- Carries the radio parts at a quadcopter's tail and protects the battery leads; it must survive crashes.
- Datum: the rear deck's top face, craft centre line, y toward the tail, in mm.
- Two 5 mm posts, 20 tall, at (±15.5, 77), between deck and roof.
- The roof and a tail plate fill z 20 to 23.5, with notches round the leads. Two 4.2 mm leads and a satellite module's four 0.8 mm wires rise there and must not touch the edges. The roof's notch is 16 wide at its closed side, y 72. The tail plate's notch is 12.8 wide and ends at y 85.8 on its closed side.
- Receiver, 11 x 18 x 3, stuck down with 0.5 mm foam tape, centred at y 96.5, under the tail plate.
- Two 3 mm receiver antennas start at (±8.5, 95, 4), each 41° outward from the tail direction and rising 9°.
- Video antenna socket, 1/4-36 thread with an 8 mm hexagon, at (19, 91.5, 16), leaning 17° outward, in a direction turned 16° from straight sideways toward the tail; its nut must tighten from above.
- 2,000 a year.

Most of this piece sticks out behind the two posts, so it should bend and spring back. I mould it in TPU as one piece.

Two sleeves, 9 mm across and bored 4.7 mm, stretch over the posts and fill the 20 mm between deck and roof. They need no screws. The antennas are gripped the same way, in 2.7 mm bores.

A closed liner, with walls about 1.3 mm thick at mid-height, passes up through both notches, from z 17.3 to 24, so rubbing leads meet soft plastic instead of a plate edge. The receiver lies in a tray with a 2 mm floor and 5 mm rails, notched for its antenna leads.

The video socket has a 13 mm boss with 3 mm of wall under its nut, and a hexagonal pocket stops it turning. A web 6 mm wide joins the boss to its post and gives way in a crash.

The mould has no slides: each antenna tube is open upward at its ends and downward in the middle, so the two halves form the bore. Beside the video antenna's post the web passes 5 mm above the tray's stay, and they overlap to about 1.3 mm beyond the sleeve. Neither half could reach into a gap there, so that corner is filled solid from z 5 to 10.

The model, in FreeCAD:

```python
"""Tail holder. Two soft sleeves grip the rear standoffs. They carry the leads' liner, the video antenna's boss and, under the tail plate, a tray for the receiver and its antennas. The deck's top face, z = 0 in the brief, is at z = 14 here."""

import math
import FreeCAD as App
import Part
from FreeCAD import Vector

REAR_POSTS = [(14.5, 30), (15.5, 77)]
ARM_T = 5.5
MAIN_T = 2.5
POST_D, LONG_POST, SHORT_POST = 5, 28, 20
ARM_Z = 6
UPPER_Z = ARM_Z + ARM_T
DECK_Z = UPPER_Z + MAIN_T
TOP_Z = ARM_Z + LONG_POST
RECEIVER_Y = 96.5
RECEIVER = (11, 18, 3)
STRETCH = 0.3  # the bores are so much smaller across than the posts and antennas that they grip
DRAFT = 0.6
SLIDE_DRAFT = 3
SLEEVE_D, HOLDER_T, HOLDER_PLAY = 9, 2, 0.2
RAIL_T, RAIL_H, RAIL_NOTCH, STAY_W = 1.6, 5, (91.7, 2.6, 2), 3  # the receiver's tray; a notch for each antenna lead: y, width, depth
LINER_W, LINER_Y, LINER_Z, LINER_WALL, LINER_R = 12.4, (72.3, 85.5), (31.3, 38), 1.3, 4
BRIDGE_W, WEB_W = 4, 6
SMA_AT, SMA_LEAN, SMA_HEADING = (19, 91.5, 30), 17, 16
SMA_HOLE = 6.5
SMA_AF = 8
SMA_BOSS_D = 13
SMA_BOSS_H = 6
SMA_WALL = 3
WHIP_AT = (8.5, 95, 18)
WHIP_SPREAD = 41
WHIP_RISE = 9
WHIP_D = 3
WHIP_TUBE_D, WHIP_TUBE_L, WHIP_LOOP = 5.6, 6.5, (1.6, 4.9)
TUBE_GUSSET = [(6, 88), (8, 88), (10, 93.7), (10.5, 101), (6, 105)]  # ties each tube to the tray
X, Y, Z = Vector(1, 0, 0), Vector(0, 1, 0), Vector(0, 0, 1)


def pairs(points):
    return [(side * x, y) for x, y in points for side in (-1, 1)]


def symmetric(half):
    return half + [(-x, y, r) for x, y, r in reversed(half)]


def rounded(corners, place):
    """A closed wire of straight sides through corners (x, y, radius)."""
    bends = []
    for before, corner, after in zip(corners[-1:] + corners[:-1], corners, corners[1:] + corners[:1]):
        at, r = Vector(corner[0], corner[1], 0), corner[2]
        if not r:
            bends.append([at])
            continue
        back = (Vector(before[0], before[1], 0) - at).normalize()
        ahead = (Vector(after[0], after[1], 0) - at).normalize()
        half = back.getAngle(ahead) / 2
        reach = r / math.tan(half)
        middle = at + (back + ahead).normalize() * (r / math.sin(half) - r)
        bends.append([at + back * reach, middle, at + ahead * reach])
    edges = []
    for bend, following in zip(bends, bends[1:] + bends[:1]):
        if len(bend) == 3:
            edges.append(Part.Arc(*bend).toShape())
        edges.append(Part.LineSegment(bend[-1], following[0]).toShape())
    return Part.Wire(edges).transformed(place.toMatrix())


SMA_PLACE = App.Placement(Vector(*SMA_AT), App.Rotation(Z, SMA_HEADING) * App.Rotation(Y, SMA_LEAN))
WHIP_FEET = [App.Placement(Vector(side * WHIP_AT[0], WHIP_AT[1], DECK_Z), App.Rotation(Z, -side * WHIP_SPREAD)) for side in (-1, 1)]
WHIP_PLACES = [foot * App.Placement(Vector(0, 0, WHIP_AT[2] - DECK_Z), App.Rotation(X, WHIP_RISE - 90)) for foot in WHIP_FEET]
BOSS_Z = SMA_AT[2] - SMA_BOSS_H


def taper(length, angle=DRAFT):
    return length * math.tan(math.radians(angle))


def on_antenna_axis(z):
    out = (z - SMA_AT[2]) * math.tan(math.radians(SMA_LEAN))
    return (SMA_AT[0] + out * math.cos(math.radians(SMA_HEADING)), SMA_AT[1] + out * math.sin(math.radians(SMA_HEADING)))


def liner_outline(z, inset=0.0):
    half = [(LINER_W / 2 - inset, LINER_Y[0] + inset, LINER_R - inset), (LINER_W / 2 - inset, LINER_Y[1] - inset, LINER_R - inset)]
    return rounded(symmetric(half), App.Placement(Vector(0, 0, z), App.Rotation()))


def bar_outline(start, end, width, z):
    """The outline of a strip with round ends between two points."""
    a, b = Vector(start[0], start[1], z), Vector(end[0], end[1], z)
    along = (b - a).normalize() * (width / 2)
    across = Vector(-along.y, along.x, 0)
    return Part.Wire([
        Part.LineSegment(a - across, b - across).toShape(),
        Part.Arc(b - across, b + along, b + across).toShape(),
        Part.LineSegment(b + across, a + across).toShape(),
        Part.Arc(a + across, a - along, a - across).toShape(),
    ])


def bar(start, end, width, z, height, angle=0):
    """A strip with round ends between two points, with drafted sides if an angle is given."""
    outline = bar_outline(start, end, width, z)
    if not angle:
        return Part.Face(outline).extrude(Vector(0, 0, height))
    top = bar_outline(start, end, width - 2 * taper(height, angle), z + height)
    return Part.makeLoft([outline, top], True, True)


def whip_tube(foot, out):
    """The section of a receiver antenna's tube, so far out along it: an arch that stands on the tray's level."""
    r, middle = WHIP_TUBE_D / 2, WHIP_AT[2] - DECK_Z + out * math.tan(math.radians(WHIP_RISE))
    upright = App.Placement(Vector(0, out, 0), App.Rotation(X, 90))
    return rounded(symmetric([(r + taper(middle, 1), 0, 0), (r, middle + r, r - 0.1)]), foot * upright)


def whip_loop(foot):
    """The middle stretch of a tube, which is closed above the antenna and open under it."""
    (first, last), high = WHIP_LOOP, 2 * WHIP_TUBE_D
    corners = [(first, 0), (last, 0), (last - taper(high, SLIDE_DRAFT), high), (first + taper(high, SLIDE_DRAFT), high)]
    outline = Part.makePolygon([Vector(-WHIP_TUBE_D / 2, y, z) for y, z in corners + corners[:1]])
    return Part.Face(outline).extrude(Vector(WHIP_TUBE_D, 0, 0)).transformed(foot.toMatrix())


def whip_channel(place, up):
    """A groove round the antenna that opens upward (1) or downward (-1)."""
    channel = bar((0, 0), (0, -up * WHIP_TUBE_D), WHIP_D - STRETCH, -1, WHIP_TUBE_L + 2)
    return channel.transformed(place.toMatrix())


def socket_seat():
    """The hole for the antenna's socket, and the pocket under it, whose two long flats keep the hexagon from turning."""
    flat, corner = SMA_AF / 2, SMA_AF / math.sqrt(3)

    def hexagon(depth):
        out = taper(depth, SMA_LEAN + SLIDE_DRAFT)
        half = [(corner + out, 0), (corner / 2 + out, flat), (-corner / 2, flat), (-corner, 0)]
        corners = half + [(x, -y) for x, y in half[-2:0:-1]]
        return Part.makePolygon([Vector(x, y, -SMA_WALL - depth) for x, y in corners + corners[:1]])

    hole = Part.makeCylinder(SMA_HOLE / 2, SMA_WALL, Vector(0, 0, -SMA_WALL))
    pocket = Part.makeLoft([hexagon(0), hexagon(SMA_BOSS_H)], True, True)
    return hole.fuse(pocket).transformed(SMA_PLACE.toMatrix())


BOSS_AT = on_antenna_axis(BOSS_Z + SMA_BOSS_H / 2)

(post_x, post_y), (liner_low, liner_high), (notch_y, notch_w, notch_h) = REAR_POSTS[1], LINER_Z, RAIL_NOTCH
rail, front, rear = (RECEIVER[0] + RAIL_T) / 2 + HOLDER_PLAY, RECEIVER_Y - RECEIVER[1] / 2, RECEIVER_Y + RECEIVER[1] / 2
seat, bores = socket_seat(), []
for foot, place in zip(WHIP_FEET, WHIP_PLACES):
    bores += [whip_channel(place, 1).cut(whip_loop(foot)), whip_channel(place, -1).common(whip_loop(foot))]
stay_x = rail + (STAY_W - RAIL_T + HOLDER_PLAY) / 2

# where the web passes over the stay, a gap would lock in the mould
corner_fill = bar(REAR_POSTS[1], BOSS_AT, WEB_W, DECK_Z, BOSS_Z - DECK_Z).common(
    bar(REAR_POSTS[1], (stay_x, front + 1), STAY_W, DECK_Z, BOSS_Z - DECK_Z))

boss = Part.makeCone(SMA_BOSS_D / 2, SMA_BOSS_D / 2 - taper(2 * SMA_BOSS_H, 1), 2 * SMA_BOSS_H, Vector(*BOSS_AT, BOSS_Z))
holder = boss.fuse(bar(REAR_POSTS[1], BOSS_AT, WEB_W, BOSS_Z, 2 * SMA_BOSS_H, 1))
above = Part.makeBox(100, 100, 50, Vector(-50, -50, 0)).transformed(SMA_PLACE.toMatrix())
holder = holder.cut(above).removeSplitter()

solids = [Part.makeCone(SLEEVE_D / 2, SLEEVE_D / 2 - taper(SHORT_POST), SHORT_POST, Vector(x, y, DECK_Z)) for x, y in pairs(REAR_POSTS[1:])]
solids.append(Part.makeBox(2 * post_x, BRIDGE_W, TOP_Z - liner_low, Vector(-post_x, post_y - BRIDGE_W / 2, liner_low)))
solids.append(Part.makeLoft([liner_outline(liner_low), liner_outline(liner_high, taper(liner_high - liner_low))], True, True))
tray_l = RECEIVER[1] + RAIL_T
solids.append(Part.makeBox(2 * rail, tray_l, HOLDER_T, Vector(-rail, RECEIVER_Y - tray_l / 2, DECK_Z)))
for side, foot in zip((-1, 1), WHIP_FEET):
    solids.append(bar((side * post_x, post_y), (side * stay_x, front + 1), STAY_W, DECK_Z, RAIL_H, 1))
    solids.append(bar((side * rail, front), (side * rail, rear), RAIL_T, DECK_Z, RAIL_H))
    solids.append(Part.makeLoft([whip_tube(foot, 0), whip_tube(foot, WHIP_TUBE_L)], True, True))
    gusset = Part.makePolygon([Vector(side * x, y, DECK_Z) for x, y in TUBE_GUSSET + TUBE_GUSSET[:1]])
    solids.append(Part.Face(gusset).extrude(Vector(0, 0, HOLDER_T)))
solids.append(corner_fill)
for solid in solids:
    holder = holder.fuse(solid).removeSplitter()

notch = Part.makeBox(2 * (rail + RAIL_T), notch_w, notch_h, Vector(-rail - RAIL_T, notch_y - notch_w / 2, DECK_Z + RAIL_H - notch_h))
waist = (liner_low + liner_high) / 2
liner_bore = Part.makeLoft([liner_outline(z, LINER_WALL - flare) for z, flare in ((liner_low, 0.3), (waist, 0), (liner_high, 0.3))], True, True)
post_bores = [Part.makeCylinder((POST_D - STRETCH) / 2, TOP_Z, Vector(x, y, 0)) for x, y in pairs(REAR_POSTS[1:])]
for opening in (notch, liner_bore, seat, *bores, *post_bores):
    holder = holder.cut(opening)

result = holder.removeSplitter()
Part.show(result)
```
